- Middle section of a hand exoskeleton: the fingers' backs lie on it, and a link enters at each end.
- Datum: centre between its two upright pivots at x = ±30; hand toward −y.
- Rails sit on its edges at z = ±40, between y = −10 and 12. Each has one M4 screw at x = 0 and two 10 mm bushes that reach 10 mm into the plate.
- Links are 29 mm high. Their tails overlap in the middle and swing back through 33.5°, to y = 28.8 at most.
- Neighbouring plates' pivots lie 30 mm beyond its own; the gap between plates must not close as the joints bend.
- A 25 mm strap, 1.5 thick, comes in two halves that enter between plate and rails. Their eyes turn 25° each way on steel spacers, 6 mm across and 2 high, round the M4 screws.
- A guard 22 x 48 x 4 mm lies flush in the hand's face, on two M3 screws at (6, 19.5) and (−6, −19.5) in x, z. Between z = ±14.7 it is 36 mm wide, to cover the tails, and only 2.4 thick, to clear their fronts at y = −6.5.
- Loads: 100 N on the strap; 50 N backward, 84.5 mm beyond the centre.
- 10 a year; fingers must not reach the tails.

The links need a way right through, so the plate becomes two bars, each 25 mm high and 22 thick, with a 30 mm slot between them. Something has to tie the bars and cover the tails. A closed hood behind does both: its inner face lies at y = 29.3 mm, its back wall is 2.4 mm thick, and its flanks slope at the tails' 33.5°.

Printing suits this hollow shape in PETG. The support inside breaks out through the open slot.

Both ends are round about their pivots at 10 mm radius, so the gap to the next plate stays 30 − 20 = 10 mm while the joint bends. Each pivot has one 10 mm bore reamed right through, which puts its upper and lower bushes in line.

M4 nuts slide in from the front and bear 12.5 mm below the edges. The strap's groove takes 2 mm of that, so each screw clamps its rail through the spacer onto 10.5 mm of solid plastic. The strap grooves are 2 mm deep and flare to end its swing at 25°. The guard's seat has 0.3 mm of play all round and holes for two M3 inserts.

The part in FreeCAD (millimetres):

```python
"""Middle plate. Two bars; the guard is let into their front. Behind they are tied by a shut hood, in which the links' tails swing"""

import math
import FreeCAD as App
import Part
from FreeCAD import Vector

MIDDLE_PITCH = 60
FRONT = -10
BACK = 12
PLATE_H = 80
PLATE_END = 10
SLOT_H = 30
FRONT_ROUND = 45
BACK_ROUND = 60
JIG_D, JIG_X, JIG_Z, JIG_DEPTH = 3.5, 9, 28, 8
BUSH_D = 10
HOOD_FLAT, HOOD_IN, HOOD_LIP, HOOD_WALL = 9, 29.3, 27.5, 2.4
GUARD_W = 22
GUARD_H = 48
GUARD_SUNK = 4
GUARD_PLAY = 0.3
GUARD_SCREWS = [(6, 19.5), (-6, -19.5)]
NUT_Z = 27.5
TRAVEL = 32
SHUT_OVER = 1.5
STRAP_W = 25
GROOVE = 2
MIDDLE_SWING = (-25, 25)
SCREW = {3: (5.5, 2.5, 0.5, 3.4), 4: (7, 3, 0.7, 4.5), 5: (8.5, 4, 0.8, 5.5), 6: (10, 5, 1, 6.6)}
NUT = {4: (7, 3.2), 5: (8, 4.7), 6: (10, 5.2), 8: (13, 6.8), 10: (16, 5), 16: (18, 3)}  # across flats, height


def polar(radius, angle):
    return radius * math.cos(math.radians(angle)), radius * math.sin(math.radians(angle))


SHUT = TRAVEL + SHUT_OVER
HOOD_BACK = HOOD_IN + HOOD_WALL


def block(x0, x1, y0, y1, z0, z1):
    return Part.makeBox(x1 - x0, y1 - y0, z1 - z0, Vector(x0, y0, z0))


def rod(d, start, way, length):
    return Part.makeCylinder(d / 2, length, Vector(*start), Vector(*way))


def lead_in(d, start, way, size=0.4):
    return Part.makeCone(d / 2 + size, d / 2, size, Vector(*start), Vector(*way))


def outline(points, z):
    """A level face through the points, at height z."""
    corners = [Vector(x, y, z) for x, y in points]
    return Part.Face(Part.makePolygon(corners + corners[:1]))


def nut_slots(x, y, d, seat, front=FRONT):
    """Above and below: the hole for a rail screw, and the slot by which its nut goes in from the front."""
    flats, height = NUT[d]
    cuts = []
    for s in (-1, 1):
        cuts.append(rod(SCREW[d][3], (x, y, s * PLATE_H / 2), (0, 0, -s), PLATE_H / 2 - seat + height + 4.5))
        cuts.append(block(x - flats / 2 - 0.2, x + flats / 2 + 0.2, front, y + 0.6 * flats, *sorted((s * seat, s * (seat - height - 0.4)))))
    return cuts


def teardrop(d, x, z, length):
    """An upright hole with a roof toward +y, as it lies while its plate is printed."""
    at = lambda u, y: Vector(x + u, y, z)
    right, left = at(*polar(d / 2, 45)), at(*polar(d / 2, 135))
    arc = Part.Arc(left, at(0, -d / 2), right).toShape()
    roof = Part.makePolygon([right, at(0, d / math.sqrt(2)), left])
    return Part.Face(Part.Wire([arc] + roof.Edges)).extrude(Vector(0, 0, length))


def plate_end(x, inward, back=BACK, back_round=BACK_ROUND):
    """What is cut from a plate at a pivot. Its end is round about the pivot, so that the gap to the next plate stays 10 wide as the joint bends.
    One bore of 10 H7, reamed right through, holds both bushes in line; two blind holes take the pins of the reaming jig."""
    at = lambda u, y: Vector(x - inward * u, y, -PLATE_H)
    run_out = lambda angle, y: at((PLATE_END - y * math.sin(math.radians(angle))) / math.cos(math.radians(angle)), y)
    fore, aft = at(*polar(PLATE_END, -FRONT_ROUND)), at(*polar(PLATE_END, back_round))
    arc = Part.Arc(aft, at(PLATE_END, 0), fore).toShape()
    rest = Part.makePolygon([fore, run_out(-FRONT_ROUND, FRONT - 1), at(PLATE_END + 2, FRONT - 1), at(PLATE_END + 2, back + 1), run_out(back_round, back + 1), aft])
    corner = Part.Face(Part.Wire([arc] + rest.Edges)).extrude(Vector(0, 0, 2 * PLATE_H))
    cuts = [corner, teardrop(BUSH_D, x, -PLATE_H / 2, PLATE_H)]
    for s in (-1, 1):
        cuts += [lead_in(BUSH_D, (x, 0, s * PLATE_H / 2), (0, 0, -s)), rod(JIG_D, (x + inward * JIG_X, FRONT, s * JIG_Z), (0, 1, 0), JIG_DEPTH)]
    return cuts


def cuff_way(x, offset, swing):
    """Flared grooves over and under a plate, about the rail screw at x: their flanks end the swing of a cuff whose middle lies offset from that screw."""
    flank = lambda side, angle, y: (x + (offset + side * (STRAP_W / 2 + 0.1) - y * math.sin(math.radians(angle))) / math.cos(math.radians(angle)), y)
    points = [flank(-1, swing[0], FRONT), flank(1, swing[1], FRONT), flank(1, swing[1], BACK), flank(-1, swing[0], BACK)]
    return [outline(points, z).extrude(Vector(0, 0, GROOVE)) for z in (PLATE_H / 2 - GROOVE, -PLATE_H / 2)]


def insert_hole(x, y, z):
    """A blind hole toward +y, with a pointed end."""
    return [rod(4, (x, y, z), (0, 1, 0), 7.5), Part.makeCone(2, 0, 3.5, Vector(x, y + 7.5, z), Vector(0, 1, 0))]


half = MIDDLE_PITCH / 2 + PLATE_END + 1
seat_w, seat_h, fall = GUARD_W / 2 + GUARD_PLAY, GUARD_H / 2 + GUARD_PLAY, (HOOD_LIP - HOOD_FLAT) * math.tan(math.radians(SHUT))


def hood(top, reach):
    points = [(-HOOD_LIP, BACK), (HOOD_LIP, BACK), (HOOD_LIP, top - fall), (HOOD_FLAT, top), (-HOOD_FLAT, top), (-HOOD_LIP, top - fall)]
    return outline(points, -reach).extrude(Vector(0, 0, 2 * reach))


part = block(-half, half, FRONT, BACK, -PLATE_H / 2, PLATE_H / 2)
part = part.cut(block(-half, half, FRONT, BACK, -SLOT_H / 2, SLOT_H / 2))
part = part.cut(plate_end(-MIDDLE_PITCH / 2, 1) + plate_end(MIDDLE_PITCH / 2, -1) + nut_slots(0, 0, 4, NUT_Z))
part = part.fuse(hood(HOOD_BACK, SLOT_H / 2 + HOOD_WALL)).removeSplitter()
part = part.cut(hood(HOOD_IN, SLOT_H / 2))
part = part.cut(block(-half, half, BACK, HOOD_IN - fall + 0.7, -SLOT_H / 2, SLOT_H / 2))
part = part.cut(block(-seat_w, seat_w, FRONT, FRONT + GUARD_SUNK, -seat_h, seat_h))
part = part.cut(cuff_way(0, 0, MIDDLE_SWING))
for x, z in GUARD_SCREWS:
    part = part.cut(insert_hole(x, FRONT + GUARD_SUNK, z))

result = part.removeSplitter()
Part.show(result)
```
